Two undriven wheels of a pool cleaner share an axle that must swing by itself at each reversal, turned only by one wheel dragging more than the other. Datum: swing axis at wheel-centre height, y along the axle.

- Post: from a ceiling at z 8, where it is 8 across, to a washer at z -6, just above which it has narrowed to 7.74.
- Wheels: 50 across, 16 wide, middles at y ±65, 0.4 play each way. The one at -y runs on a 5 mm pin. The one at +y runs on a drum 30 across, which belongs to this part and ends at y 69.2.
- Both pins: 31 long under the head, underside at |y| 73.4, held here.
- Stops at x 26: a fixed face at y -3.5, and one at y 7.1 that allows 8°.
- Load: 25 N a wheel on land, 1.6 N under water.
- 100,000 a year.

The swing has to beat friction at the post. Drag at the drum's 15 mm radius, less that at the pin's 2.5, on a 25 mm wheel and a 65 mm lever, gives 32 mm per unit of friction and wheel load. The post takes about 10, because the hub bears on a narrow land at about 5 mm radius. Acetal slides well on both.

The beam is a 2.8 mm web with an upright rib, 12.6 high. On land, 25 N x 58 mm bends it at the hub, with about 22 MPa; acetal bears over 60.

Each pin has a blind bore 0.08 under its size. Pressed down to the floor, it sets the wheel's play without a gauge. An arm with a round end, 3.5 in radius, meets the stops. The drum is hollow with a 2.2 wall, so it moulds without sinks, and a slide forms it, so no seam crosses the running face.

The part in FreeCAD (millimetres):

```python
"""Wheel carrier. About its pivot, at the axles' height. The end of its arm swings between the two stops."""

import math
import FreeCAD as App
import Part
from FreeCAD import Vector

DRAFT = 1  # degrees, on walls along a mould's pull
RIB_DRAFT = 0.6  # inside the drum


def tan(degrees):
    return math.tan(math.radians(degrees))


TRACK = 130
WHEEL_D = 50
WHEEL_W = 16
AXLE_D = 5
AXLE_L = 31
END_PLAY = 0.4
CARRIER_END = (TRACK - WHEEL_W) / 2 - END_PLAY
DRUM_R, DRUM_WALL, DRUM_END = 15, 2.2, 4.2  # DRUM_END: past the wheel's middle
ARM_R, PEG_R = 26, 3.5  # the axle's arm, and its round end
CHANNEL_Z, POST_D, POST_Z, BEAM_T = 33, 8, 19, 2.8

ORIGIN, X, Y, Z = Vector(0, 0, 0), Vector(1, 0, 0), Vector(0, 1, 0), Vector(0, 0, 1)


def post(d, z0, z1, draft=RIB_DRAFT):
    """A round post or hole, d across at z0, that narrows toward z1."""
    height = abs(z1 - z0)
    return Part.makeCone(d / 2, d / 2 - height * tan(draft), height, Vector(0, 0, z0), Vector(0, 0, z1 - z0))


def turned(*profile):
    """A body of revolution about z from corners (radius, z)."""
    points = [Vector(r, 0, z) for r, z in profile]
    return Part.Face(Part.makePolygon(points + points[:1])).revolve(ORIGIN, Z, 360)


def block(length, width, z0, z1, draft=DRAFT):
    """A block that narrows from z0 toward z1."""
    less = abs(z1 - z0) * tan(draft)
    wires = []
    for z, by in ((z0, 0), (z1, less)):
        x, y = length / 2 - by, width / 2 - by
        wires.append(Part.makePolygon([Vector(-x, -y, z), Vector(x, -y, z), Vector(x, y, z), Vector(-x, y, z), Vector(-x, -y, z)]))
    return Part.makeLoft(wires, True, True)


def plate(*outline):
    """A flat plate of the beam's thickness, about z = 0, from corners (x, y)."""
    points = [Vector(x, y, -BEAM_T / 2) for x, y in outline]
    return Part.Face(Part.makePolygon(points + points[:1])).extrude(Vector(0, 0, BEAM_T))


def rod(d, y0, y1):
    """A cylinder along y."""
    return Part.makeCylinder(d / 2, y1 - y0, Vector(0, y0, 0), Y)


def both_sides(shape):
    return [shape, shape.rotated(ORIGIN, Z, 180)]


def drum_room():
    """Inside the drum, along y."""
    return post(2 * (DRUM_R - DRUM_WALL), TRACK / 2 + DRUM_END, CARRIER_END).rotated(ORIGIN, X, -90)


def axle_bore():
    """Along y. The pin is pressed down to its floor, which leaves the wheel its end play."""
    r, floor = AXLE_D / 2 - 0.04, (TRACK + WHEEL_W) / 2 + END_PLAY - AXLE_L
    mouth = Part.makeCone(r, r + 1, 1.2, Vector(0, CARRIER_END - 0.6, 0), Y)  # r + 0.5 at the carrier's end, and on past it
    return rod(2 * r, floor, CARRIER_END - 0.6).fuse(mouth)


def post_bore(top, bottom):
    """For the post, and tapered like it, with 0.11 of play a side."""
    return turned((0, top), (POST_D / 2 + 0.5, top), (POST_D / 2 + 0.11, top - 0.4), (POST_D / 2 - 0.02, bottom), (0, bottom))


up, down, end = CHANNEL_Z - WHEEL_D / 2 - 0.02, POST_Z + 0.2 - WHEEL_D / 2, CARRIER_END
hub, back = POST_D / 2 + 2.7, end - DRUM_WALL

carrier = plate((9, 0), (5, end - 12), (-5, end - 12), (-9, 0), (-5, 12 - end), (5, 12 - end))
parts = [
    plate((0, -5.5), (ARM_R, -2.4), (ARM_R, 2.4), (0, 5.5)),
    Part.makeCylinder(PEG_R, BEAM_T, Vector(ARM_R, 0, -BEAM_T / 2)),
    turned((0, down), (hub - 0.08, down), (hub, 0), (hub - 0.1, up - 1), (hub - 1.2, up), (0, up)),  # bears on a narrow land
]
for z in (up - 1.2, down):
    parts.append(block(2.6, 2 * end - 20, 0, z))
parts += both_sides(rod(10.4, end - 17, end))
parts.append(turned((0, back - 1), (DRUM_R + 0.15, back), (DRUM_R, TRACK / 2 + DRUM_END), (0, TRACK / 2 + DRUM_END)).rotated(ORIGIN, X, -90))
carrier = carrier.multiFuse(parts).removeSplitter()

carrier = carrier.cut(drum_room())
carrier = carrier.cut(post_bore(up, down))
for bore in both_sides(axle_bore()):
    carrier = carrier.cut(bore)

result = carrier.removeSplitter()
Part.show(result)
```
